The head guides eight steel jaws that spread a rubber ring. Take z from its lower face, on the axis.

- Jaws, every 45°: soles at z 14, feet 13.6 wide and 11.4 high, necks 7.9 wide, tops at 37.5. Outer ends move from radius 44.2 to 52.3.
- Cone: 30° half angle, with a 47.9 mm rim 3.5 high whose underside rises from z −1 to 13. The head guides it.
- Push-off star, midway between jaws: arms 6.5 wide, ends at radius 42.3, undersides at z 28.5. Toes at the ends reach down to 25.5. It lifts 10 and must not turn.
- Four 8 mm posts at radius 35.5, midway between jaws, ends at z 10, with M5 screws.
- Setting ring, its washer and the plate inside it fill the space from 54 to 88.2 mm diameter, up to z 7.
- Jaw-spring pins: 3 mm, radius 42.5, z 7 to 21.

At 8 bar the cone lifts each jaw with 250 N. Five million greased cycles; 300 heads a year.

The jaws slide straight on the head, so it is 7075-T6 with a 25 µm hard coat. It is turned first, then milled.

The slots are 8 mm wide at the neck and 14.5 × 11.5 mm at the foot. The necks have 0.1 mm of play as cut and about 0.075 after coating. The foot's sides stay clear, so only the neck guides sideways. At 108 mm diameter the head still covers the open jaws by at least 1.2 mm.

The 48 mm bore guides the cone's rim, then narrows at 30° to 42 mm, which leaves more metal beside the slots. Pockets for the star are 7 mm wide and 9 deep, but 12 deep at the ends. There the toes keep 0.9 mm of hold between the chamfers at full lift.

A ring-shaped recess 7 mm deep below takes the setting ring, washer and plate. Post seats, M5 threads and pin holes start from its floor, so one clamping reaches them all. All of them are plugged for the hard coat, the pin holes right through, since they open into the slots. Coated, the 8 mm seats would close to 7.975 mm, too tight for posts turned to 7.98, and the pin holes would close from 2.98 to 2.955 mm.

The part in build123d (millimetres):

```python
"""Head."""

from math import radians, tan
from build123d import *

JAWS = 8
PITCH_ANGLE = 360 / JAWS
ARM_ANGLE = PITCH_ANGLE / 2  # the star's arms lie midway between the jaws
CONE_ANGLE = 30  # half angle
WEDGE = tan(radians(CONE_ANGLE))
STOP_TRAVEL = 7  # takes the jaws' stroke down to 4
EDGE = 0.3
CHAMFER = 0.5
POINT_ANGLE = 140
G18 = 9.728  # ISO 228 G1/8
TAP_DRILL = {4: 3.3, 5: 4.2, 6: 5.0, G18: 8.8}
BODY_D, BODY_H = 90, 70
LAND_H = 6
BODY_TOP = BODY_H + LAND_H
POSTS = 4
POST_R = 35.5
POST_D = 8
POST_SEAT = 3
TIE_M = 5
TIE_THREAD, TIE_DRILL = 10.5, 12.5
COLLAR_GAP = 16
COLLAR_NECK_D = 88.2  # outside of the setting ring's neck, which stands in the recess
STOP_T = 9
STOP_Z = BODY_TOP + STOP_TRAVEL
WASHER_Z = STOP_Z + STOP_T
WASHER_T = 1
STOP_RECESS_D = 54
HEAD_D, HEAD_H, FLARE_H = 108, 37, 9
HEAD_Z = BODY_H + COLLAR_GAP
NECK_W, FOOT_W, FOOT_H, TSLOT_DEPTH = 8, 14.5, 11.5, 23
FLOOR = HEAD_H - TSLOT_DEPTH
CONE_BORE, CONE_BORE_H, HEAD_BORE = 48, 17, 42
HEAD_RECESS_D, HEAD_BOSS_D = COLLAR_NECK_D + 0.4, STOP_RECESS_D - 1  # takes collar neck, washer and stop plate
HEAD_RECESS = WASHER_Z + WASHER_T - HEAD_Z
POCKET_W = 7
POCKET_DEPTH, TOE_POCKET_DEPTH = 9, 12
PIN_D, PIN_R = 3, 42.5
PIN_FIT = 0.02
PIN_PILOT_D, PIN_PILOT = 3.3, 1  # starts the pin square
STAR_PIN_R = (22, 39)
ARM_END = STAR_PIN_R[1]
DOWN = (Align.CENTER, Align.CENTER, Align.MAX)


def point_length(d):
    return d / 2 / tan(radians(POINT_ANGLE / 2))


def section(points):
    """Half section for a revolve about Z, from (radius, z) corners."""
    with BuildSketch(Plane.XZ) as half:
        with BuildLine():
            Polyline(*points, close=True)
        make_face()
    return half.sketch


def hole(*steps, mouth=EDGE, point=True):
    """A stepped hole from z = 0 down, as (diameter, depth) pairs, with a chamfered mouth and a drill's point."""
    first, (last, depth) = steps[0][0] / 2, steps[-1]
    points, top = [(0, 0), (first + mouth, 0)], mouth
    for d, bottom in steps:
        points += [(d / 2, -top), (d / 2, -bottom)]
        top = bottom
    points.append((0, -depth - point * point_length(last)))
    with BuildPart() as cutter:
        revolve(section(list(dict.fromkeys(points))), Axis.Z)
    return cutter.part


def ring(outer, inner, width, z):
    """Section of a groove or plain ring whose middle is at z."""
    return section([(inner / 2, z - width / 2), (outer / 2, z - width / 2), (outer / 2, z + width / 2), (inner / 2, z + width / 2)])


def below(x, y, z=0):
    return Location((x, y, z), (180, 0, 0))


HEAD_FLARE = [(BODY_D / 2, 0), (HEAD_D / 2, FLARE_H)]
HEAD_INSIDE = [(CONE_BORE / 2 + CHAMFER, 0), (CONE_BORE / 2, CHAMFER), (CONE_BORE / 2, CONE_BORE_H),
               (HEAD_BORE / 2, CONE_BORE_H + (CONE_BORE - HEAD_BORE) / 2 / WEDGE), (HEAD_BORE / 2, HEAD_H)]


def tee(foot_w, foot_h, neck_w, height):
    with BuildSketch() as profile:
        Rectangle(foot_w, foot_h, align=(Align.CENTER, Align.MIN))
        Rectangle(neck_w, height, align=(Align.CENTER, Align.MIN))
    return profile.sketch


def tee_roots(profile):
    """The two corners where the neck meets the foot."""
    return profile.vertices().group_by(Axis.Y)[1].sort_by(Axis.X)[1:3]


pilot = hole((PIN_PILOT_D, PIN_PILOT), mouth=0)
tie = hole((POST_D, POST_SEAT), (TIE_M, POST_SEAT + TIE_THREAD), (TAP_DRILL[TIE_M], POST_SEAT + TIE_DRILL))
with BuildPart() as slot:
    with BuildSketch(Plane.YZ) as profile:
        add(tee(FOOT_W, FOOT_H, NECK_W, TSLOT_DEPTH + 1))
        chamfer(tee_roots(profile), CHAMFER)
    extrude(amount=HEAD_D / 2)
with BuildPart() as head:
    revolve(section(HEAD_FLARE + [(HEAD_D / 2, HEAD_H)] + HEAD_INSIDE[::-1]), Axis.Z)
    # T-slots
    with Locations((0, 0, FLOOR)), PolarLocations(HEAD_BORE / 4, JAWS):
        add(slot.part, mode=Mode.SUBTRACT)
    # Pockets for the star's arms, deeper at their ends
    with BuildSketch(Plane.XY.offset(HEAD_H)):
        with PolarLocations(0, JAWS, ARM_ANGLE):
            SlotCenterPoint((ARM_END * 2 / 3, 0), (ARM_END, 0), POCKET_W)
    extrude(amount=-POCKET_DEPTH, mode=Mode.SUBTRACT)
    with Locations((0, 0, HEAD_H)), PolarLocations(ARM_END, JAWS, ARM_ANGLE):
        Cylinder(POCKET_W / 2, TOE_POCKET_DEPTH, align=DOWN, mode=Mode.SUBTRACT)
    chamfer(head.edges().group_by(Axis.Z)[-1], EDGE)
    # Recess round the cone's guide, with pin holes, post seats and screw threads in its floor; these holes are plugged for the hard coat
    revolve(ring(HEAD_RECESS_D, HEAD_BOSS_D, HEAD_RECESS, HEAD_RECESS / 2), Axis.Z, mode=Mode.SUBTRACT)
    with PolarLocations(PIN_R, JAWS), Locations(below(0, 0, HEAD_RECESS)):
        add(pilot, mode=Mode.SUBTRACT)
        Cylinder((PIN_D - PIN_FIT) / 2, FLOOR - HEAD_RECESS, align=DOWN, mode=Mode.SUBTRACT)
    with PolarLocations(POST_R, POSTS, ARM_ANGLE), Locations(below(0, 0, HEAD_RECESS)):
        add(tie, mode=Mode.SUBTRACT)

result = head.part
```
